This is the pressure tube of a compact air cylinder; 5,000 are needed a year. A 63 mm piston runs in it at up to 10 bar.

- Two covers, 75.5 mm square, close its ends, 34 mm apart. From the level of the corner screws their sides curve in at a 19 mm radius, to corners rounded at 1.5 mm. Each has a spigot of 64.45 mm, 3.7 mm long, with an O-ring of 1.5 mm cord.
- The piston seal measures 63.9 mm before it enters the bore, and must not be cut. At the hardest knock the seal and the piston's guide band come to 5 mm from the barrel's ends, and they must stay in the full bore.
- M12 x 1.25 screws enter 12.5 mm at the corners of a 56.5 mm square: from the rear on one diagonal, from the front on the other. Seen from its own end, each pair sits top left and bottom right.
- Guide rods of 9.97 mm slide in from the front, ahead of the rear screws, to 15 mm from the rear end. The air behind them must escape even if the hollow screws are plugged.
- Position switches need T-slots, two in each side and two below, 29 mm apart: mouth 5.4, inside 6.6, depth 5 mm from the covers' faces.
- It must not stand out beyond the covers.

Six undercut slots along a constant section call for an extrusion, in 6063-T6, anodised. Two hollow chambers under the top face save metal. They leave 2.2 mm to the bore, where the hoop stress is 1 × 63 / (2 × 2.2) = 14 MPa. At the cover seats 1.45 mm is left, or 22 MPa.

Each end is stepped to 64.5 mm for 3.7 mm. The step takes the spigot and lets the piston seal pass freely. A 30° cone then leads the seal into the bore, and a flared mouth does the same for the O-ring. The cones end 3.7 + 1.3 = 5 mm in, just where the piston's seal and band stop.

The corner holes run right through at 10.75 mm, the M12 core size, which also clears the guide rods. Each is tapped 15 mm deep from one end only.

Grooves of 2 x 0.5 mm in the end faces vent the guide rods' holes into the nearest slots. They are cut at both ends, so the barrel fits either way round. The outside stands 0.15 mm back from the covers.

The model, in CadQuery:

```python
"""Barrel. The rear end is z = 0. Each cover is screwed to one diagonal; the guide rods hang free ahead of the rear screws."""

import math
import cadquery as cq

BORE = 63
BARREL_L = 34
HOLE_SQUARE = 56.5  # ISO 21287, size TG
CORNER = HOLE_SQUARE / 2
SCREW_CORNERS = [(CORNER, CORNER), (-CORNER, -CORNER)]
OTHER_CORNERS = [(-CORNER, CORNER), (CORNER, -CORNER)]
EDGE = 0.3  # chamfer at the mouth of a hole
LEAD_ANGLE = 30  # lead-in for seals
LEAD_SLOPE = math.tan(math.radians(LEAD_ANGLE))
BODY = 75.5
FLANK_R = 19  # the sides curve in from the level of the corner holes
CORNER_R = 1.5
BARREL_STEP = 0.15  # the barrel stands back from the covers
SLOT_PITCH = 29  # T-slots for type 8 position switches
SLOT_MOUTH = 5.4
SLOT_W = 6.6
SLOT_DEPTH = 5
SLOT_LIP = 1.5
SLOT_FLOOR_R = 0.7
SLOT_LIP_R = 0.25
COVER_SEAT_D = 64.5  # H8, a step at each end of the bore: it takes a cover's spigot, and the piston seal passes it freely
MOUTH_LEAD = 0.7  # length of the lead-in for the cover's O-ring
BORE_LEAD = (COVER_SEAT_D - BORE) / 2 / LEAD_SLOPE  # length of the cone that leads the piston seal from the step into the bore
VENT_W = 2  # the room behind each guide rod breathes into a switch slot
VENT_DEPTH = 0.5
SLOT_MIDDLE = (BODY - SLOT_LIP - SLOT_DEPTH) / 2
VENTS = list(zip(SCREW_CORNERS, [(SLOT_MIDDLE, SLOT_PITCH / 2), (-SLOT_PITCH / 2, -SLOT_MIDDLE)]))
CHAMBER_WALL = 2.2  # round the two hollow chambers under the top face
CHAMBER_FROM = 10
CHAMBER_H = 10
CHAMBER_R = 1.2
BARREL_TAP_L = 15
M12_FINE = (12, 1.25, 10.75)  # flange screws in the barrel
SPIGOT_L = 3.7  # puts the whole O-ring groove past the barrel's lead-in


def outline(step=0):
    """Outside of the section: flat on top and below, with sides that curve in toward the corners."""
    half, flank = BODY / 2 - step, FLANK_R - step
    return (
        cq.Workplane("XY")
        .rect(2 * half, 2 * (CORNER + flank))
        .extrude(BARREL_L)
        .edges("|Z")
        .fillet(flank)
        .intersect(cq.Workplane("XY").rect(2 * half, 2 * half).extrude(BARREL_L))
        .edges("|Z")
        .edges(">Y or <Y")
        .fillet(CORNER_R)
    )


def switch_slot():
    """One undercut slot, in a face that looks along +x at x = 0."""
    return (
        cq.Workplane("XY")
        .center(-(SLOT_DEPTH + SLOT_LIP) / 2, 0)
        .rect(SLOT_DEPTH - SLOT_LIP, SLOT_W)
        .extrude(BARREL_L)
        .edges("|Z and <X")
        .fillet(SLOT_FLOOR_R)
        .union(cq.Workplane("XY").rect(SLOT_DEPTH, SLOT_MOUTH).extrude(BARREL_L))
    )


def at_slot_lip(edge):
    x, y = abs(edge.Center().x), abs(edge.Center().y)
    return max(x, y) > BODY / 2 - SLOT_LIP - 0.01 and min(x, y) < SLOT_PITCH / 2 + SLOT_W


def section(step=0):
    """The outline, with two switch slots in each side and two in the bottom."""
    slot = switch_slot()
    profile = outline(step)
    for angle in (180, 270, 0):
        for y in (-SLOT_PITCH / 2, SLOT_PITCH / 2):
            profile = profile.cut(slot.translate((BODY / 2, y, 0)).rotate((0, 0, 0), (0, 0, 1), angle))
    return profile.edges("|Z").filter(at_slot_lip).fillet(SLOT_LIP_R)


def chambers():
    """The barrel's two hollow chambers, between its bore, top face and corner holes."""
    hollow = (
        cq.Sketch()
        .push([((CHAMBER_FROM + CORNER) / 2, BODY / 2 - CHAMBER_WALL - CHAMBER_H / 2)])
        .rect(CORNER - CHAMBER_FROM, CHAMBER_H)
        .reset()
        .push([(0, 0)])
        .circle(BORE / 2 + CHAMBER_WALL, mode="s")
        .reset()
        .push([(CORNER, CORNER)])
        .circle(M12_FINE[0] / 2 + CHAMBER_WALL, mode="s")
        .reset()
        .vertices()
        .fillet(CHAMBER_R)
        .reset()
    )
    return cq.Workplane("XY").placeSketch(hollow).extrude(BARREL_L).mirror("YZ", union=True)


def vent(hole, slot):
    """A shallow groove from an untapped corner hole to the nearest slot."""
    dx, dy = slot[0] - hole[0], slot[1] - hole[1]
    return (
        cq.Workplane("XY")
        .center((hole[0] + slot[0]) / 2, (hole[1] + slot[1]) / 2)
        .slot2D(math.hypot(dx, dy) + VENT_W, VENT_W, math.degrees(math.atan2(dy, dx)))
        .extrude(VENT_DEPTH)
    )


barrel = section(BARREL_STEP).cut(chambers())

# Bore, with a seat for a cover and a lead-in for the piston seal at each end
bore = (
    cq.Workplane("XZ")
    .polyline([
        (0, 0),
        (COVER_SEAT_D / 2 + MOUTH_LEAD * LEAD_SLOPE, 0),
        (COVER_SEAT_D / 2, MOUTH_LEAD),
        (COVER_SEAT_D / 2, SPIGOT_L),
        (BORE / 2, SPIGOT_L + BORE_LEAD),
        (BORE / 2, BARREL_L - SPIGOT_L - BORE_LEAD),
        (COVER_SEAT_D / 2, BARREL_L - SPIGOT_L),
        (COVER_SEAT_D / 2, BARREL_L - MOUTH_LEAD),
        (COVER_SEAT_D / 2 + MOUTH_LEAD * LEAD_SLOPE, BARREL_L),
        (0, BARREL_L),
    ])
    .close()
    .revolve(360, (0, 0, 0), (0, 1, 0))
)
barrel = barrel.cut(bore)

# Corner holes
holes = cq.Workplane("XY").pushPoints(SCREW_CORNERS + OTHER_CORNERS).circle(M12_FINE[2] / 2).extrude(BARREL_L)
rear_taps = cq.Workplane("XY").pushPoints(SCREW_CORNERS).circle(M12_FINE[0] / 2).extrude(BARREL_TAP_L)
front_taps = (
    cq.Workplane("XY", origin=(0, 0, BARREL_L))
    .pushPoints(OTHER_CORNERS)
    .circle(M12_FINE[0] / 2)
    .extrude(-BARREL_TAP_L)
)
barrel = (
    barrel.cut(holes)
    .cut(rear_taps)
    .cut(front_taps)
    .faces("<Z or >Z")
    .edges("%CIRCLE")
    .filter(lambda e: abs(e.radius() - M12_FINE[0] / 2) < 0.01)
    .chamfer(EDGE)
)

# Vents at both ends, so that the barrel fits either way round
for hole, slot in VENTS:
    groove = vent(hole, slot)
    barrel = barrel.cut(groove.mirror("YZ")).cut(groove.translate((0, 0, BARREL_L - VENT_DEPTH)))

result = barrel
```
